Two uprights carry the beam of a gantry loader, and each fills the 918 mm between a foot flange and an arm plate. Cross members 76.2 mm square meet the inner side with centres 301 and 858 mm above the flange. Eight lines of up to 8 mm come up through an 80 mm window in the right-hand flange and leave rearward 852 mm up, through a grommet made for a 50 mm hole; an M4 earth screw sits 782 mm up on the same face. Starts and stops push each upright with 775 N along the beam, 984 mm above the flange. A moving table passes 73.5 mm from the upright's centre line. The yearly need is 120, for a hall with oil mist.

Stiffness decides this piece, and it has to be hollow for the cables. I choose S235 square tube, 107.95 mm with a 4.8 mm wall, sawn to length, drilled in a jig and painted after welding.

Its half-width of 54 mm leaves 19.5 mm to the table. The push gives 775 x 984 / 62,800 = 12 MPa at the foot. As a free cantilever the post would move 0.35 mm, which the cross members reduce.

The 50 mm cable hole is in the middle of the rear face, where sideways bending causes little stress. The wall gives the M4 earth screw almost seven pitches of thread, so it needs no nut. Its thread and a 12 mm circle round it are masked before painting, because paint there would insulate the earth wire from the post.

Both posts get the same holes. Only one carries cables, and a blind plug closes the other. This keeps one part and one jig.

CAD program (build123d, mm):

```python
"""Post."""

from build123d import *

ARM_T = 15.88
PAD_T = 19.05
BASE_H = 800
TUBE_R = 8
POST_WALL = 4.8
POST = 107.95
PORTAL_TOP = 1772
POST_Z = BASE_H + 2 * PAD_T
POST_L = PORTAL_TOP - ARM_T - POST_Z
POST_PORT, POST_PORT_Z = 50, 1690  # cable way out of the post's back
POST_EARTH_Z = 1620
FRONT = Rot(90, 0, 0)
RIGHT, REAR, LEFT = (Rot(0, 0, a) * FRONT for a in (90, 180, 270))
HANGING = (Align.CENTER, Align.CENTER, Align.MAX)


def on(frame, points, height=0):
    return [frame * Pos(x, y, height) for x, y in points]


def drill(places, d, depth):
    """Holes that go in against each place's z; at a thread's major diameter they are tapped through."""
    with Locations(*places):
        Cylinder(d / 2, depth, align=HANGING, mode=Mode.SUBTRACT)


def tube_section(side, wall, radius):
    with BuildSketch(mode=Mode.PRIVATE) as section:
        RectangleRounded(side, side, radius)
        RectangleRounded(side - 2 * wall, side - 2 * wall, radius - wall, mode=Mode.SUBTRACT)
    return section.sketch


with BuildPart() as post:
    extrude(tube_section(POST, POST_WALL, TUBE_R), POST_L)
    drill(on(REAR, [(0, POST_PORT_Z - POST_Z)], POST / 2), POST_PORT, POST_WALL)
    drill(on(REAR, [(0, POST_EARTH_Z - POST_Z)], POST / 2), 4, POST_WALL)

result = post.part
```
